Floor of a six-rotor aircraft's hub; 100 a year. Datum: hub centre, nose +y, mm.
- Six arm sockets at 0, 60 ... 300 degrees, 42 wide, from radius 118 to 165. Each takes four M4 screws from below, at radii 122 and 158, 16 to either side. Two tenons under each, 12 × 1.5 and 1.6 deep, centred at radius 140 and 20.25 to either side, must locate it. Sockets must drain. Landing legs bolt on under those at 0 and 180 degrees.
- A deck 1.2 thick lies 40 above and shares the arms' bending.
- The battery housing hangs below from M4 screws at (±93, ±27) and (±93, ±80); their far side is out of reach.
- Parachute spacers, M4: (±52, 15), (±52, -51).
- Speed controllers to be cooled: M3 at radius 74, 8 either side of each arm's line. Converters at 30, 210, 330 degrees: M3 at radii 76, 92. Power board: M3 at (±45, ±26). Plug holder: (±7, 56).
- Hull bosses, 7 across, pass at (±98, ±60).
- Loads: 70 N up at each rotor, radius 650; 410 N down in all; parachute 500 N up.

Everything meets here in one plane, so a flat plate does it: 2 mm 6061, laser-cut, deburred on both faces except at the clinch nuts' holes, which need their full edge, and anodised. Metal also draws heat from the speed controllers.

Each arm gets a lobe as wide as its socket. A rotor's 70 N makes 70 × 0.51 = 36 N m at radius 140. Over the 41.6 mm between the plates' middles that is about 860 N. The lobe has a 24 × 22 mm drain window and two notches for the tenons, which leave 16.8 mm of width: 860 / (16.8 × 2) = 26 MPa on average, against a yield of 276. Local bending at the window's corners comes on top, so they are rounded to 6 mm and the hub is to be proof-loaded.

The notches have 0.1 mm of play round each tenon. The eight housing screws get 5.4 mm holes for clinch nuts, as nobody can hold a nut there. An 84 mm round window and two of 50 × 36 mm save mass. Open slots let the hull's bosses through.

The drain windows at 0 and 180 degrees are closed from below by the legs' brackets, which reach in to radius 118 as the sockets do, so by their windows alone these two sockets would not drain. Each of the two windows therefore has a slot 6 mm wide along the arm's line, from the window in to radius 113, which opens 5 mm past the bracket. At the inner screws that leaves 42 - 2 × 4.5 - 6 = 27 mm of width, still more than the 16.8 mm above.

CAD program (FreeCAD, mm):

```python
"""Lower plate."""

import math
import FreeCAD as App
import Part
from FreeCAD import Vector

CLEAR = {3: 3.4, 4: 4.5, 6: 6.6}  # clearance holes
CLINCH_HOLE = {3: 4.2, 4: 5.4, 6: 8.7}
PLATE = 2
ARM_ANGLES = [300, 0, 60, 120, 180, 240]  # rotors 1 to 6; the odd ones turn anticlockwise
LOBE_START, LOBE_R = 106, 163
SOCKET_W = 42
SOCKET_CHEEK = 1.5
SOCKET_BOLT_R = (122, 158)
SOCKET_BOLT_Y = 16
TENON_L = 12
TENON_PLAY = 0.1
HULL_BOSS_D = 7
HULL_SIDE_BOSS = (98, 60)
LOWER_PLATE = [(38, -108), (72, -108), (103.5, -91), (103.5, -50), (116, -20)]
LOWER_WINDOW_D, LOWER_SLOT, LOBE_WINDOW = 84, (50, 36, 82), (24, 22)
LEG_DRAIN = (30, 6, 128)  # length, width, and the radius of its middle; it starts at 113, and the leg's bracket at 118
ESC_SCREW = (74, 8)
CONVERTER_SCREWS = (76, 92)
CONVERTER_ANGLES = [210, 330, 30]  # 5 V, 5 V, 12 V
BOARD_HOLE = (45, 26)
CRADLE_SCREW = (7, 56)
CHUTE_Y = -18
CHUTE_SCREW = (52, 33)
BAY_SCREW_X, BAY_SCREW_Y = 93, (-80, -27, 27, 80)  # the inner ones take the load to the legs on landing
BOTH = (-1, 1)


def polar(radius, angle):
    return radius * math.cos(math.radians(angle)), radius * math.sin(math.radians(angle))


def turned(point, angle):
    (x, y), (c, s) = point, polar(1, angle)
    return x * c - y * s, x * s + y * c


def middle(span):
    return (span[0] + span[1]) / 2


def fourfold(x, y, y0=0):
    return [(a * x, y0 + b * y) for b in BOTH for a in BOTH]


def pair(x, y):
    return [(-x, y), (x, y)]


SOCKET_BOLTS = [(r, s * SOCKET_BOLT_Y) for r in SOCKET_BOLT_R for s in BOTH]
PLATE_BOLTS = [turned(p, a) for a in ARM_ANGLES for p in SOCKET_BOLTS]
ESC_SCREWS = [turned((ESC_SCREW[0], s * ESC_SCREW[1]), a) for a in ARM_ANGLES for s in BOTH]
CONVERTER_HOLES = [polar(r, a) for a in CONVERTER_ANGLES for r in CONVERTER_SCREWS]
CRADLE_SCREWS = pair(*CRADLE_SCREW)
CANOPY_POSTS = fourfold(*CHUTE_SCREW, CHUTE_Y)
BAY_SCREWS = [p for y in BAY_SCREW_Y for p in pair(BAY_SCREW_X, y)]


def whole(half):
    return [*half, *((-x, y) for x, y in reversed(half))]


def round_corners(shape, radius):
    """Fillet the upright edges."""
    return shape.makeFillet(radius, [e for e in shape.Edges if e.BoundBox.ZLength > PLATE / 2])


def rounded_outline(half, radius):
    points = [Vector(x, y, 0) for x, y in whole(half)]
    outline = Part.Face(Part.makePolygon(points + points[:1])).extrude(Vector(0, 0, PLATE))
    return round_corners(outline.removeSplitter(), radius)


def block(length, width, x, y):
    """A box of the plate's thickness, centred on x, y."""
    return Part.makeBox(length, width, PLATE, Vector(x - length / 2, y - width / 2, 0))


def slot(spacing, width, x, y):
    """A slot along x, centred on x, y; spacing is between the centres of its ends."""
    a, r = spacing / 2, width / 2
    p1, p2 = Vector(x - a, y - r, 0), Vector(x + a, y - r, 0)
    p3, p4 = Vector(x + a, y + r, 0), Vector(x - a, y + r, 0)
    wire = Part.Wire([
        Part.LineSegment(p1, p2).toShape(),
        Part.Arc(p2, Vector(x + a + r, y, 0), p3).toShape(),
        Part.LineSegment(p3, p4).toShape(),
        Part.Arc(p4, Vector(x - a - r, y, 0), p1).toShape(),
    ])
    return Part.Face(wire).extrude(Vector(0, 0, PLATE))


def around(shape):
    """A copy of the shape at each arm."""
    return [shape.rotated(Vector(0, 0, 0), Vector(0, 0, 1), angle) for angle in ARM_ANGLES]


def arm_lobes():
    lobe = block(LOBE_R - LOBE_START, SOCKET_W, middle((LOBE_START, LOBE_R)), 0)
    return around(round_corners(lobe, 3))


def socket_tenons(play=0):
    tenons = []
    for s in BOTH:
        y = s * (SOCKET_W - SOCKET_CHEEK) / 2
        tenons += around(block(TENON_L + 2 * play, SOCKET_CHEEK + 2 * play, middle(SOCKET_BOLT_R), y))
    return tenons


plate = rounded_outline([*LOWER_PLATE, *((x, -y) for x, y in reversed(LOWER_PLATE))], 4)
plate = plate.multiFuse(arm_lobes()).removeSplitter()

openings = [Part.makeCylinder(LOWER_WINDOW_D / 2, PLATE)]
for s in BOTH:
    openings.append(round_corners(block(*LOWER_SLOT[:2], 0, s * LOWER_SLOT[2]), 8))
openings += around(round_corners(block(*LOBE_WINDOW, middle(SOCKET_BOLT_R), 0), 6))  # the sockets drain here
for x, y in pair(LEG_DRAIN[2], 0):  # the two over the legs drain past the brackets' ends
    openings.append(slot(LEG_DRAIN[0] - LEG_DRAIN[1], LEG_DRAIN[1], x, y))
openings += socket_tenons(TENON_PLAY)
for x, y in fourfold(*HULL_SIDE_BOSS):  # the hull's bosses pass here
    openings.append(slot(2 * HULL_BOSS_D, HULL_BOSS_D + 2, x + math.copysign(HULL_BOSS_D, x), y))
plate = plate.cut(openings)

drills = []
for holes, d in (
    (PLATE_BOLTS + CANOPY_POSTS, CLEAR[4]),
    (BAY_SCREWS, CLINCH_HOLE[4]),
    (ESC_SCREWS + CONVERTER_HOLES + CRADLE_SCREWS + fourfold(*BOARD_HOLE), CLEAR[3]),
):
    drills += [Part.makeCylinder(d / 2, PLATE, Vector(x, y, 0)) for x, y in holes]

result = plate.cut(drills).removeSplitter()
Part.show(result)
```
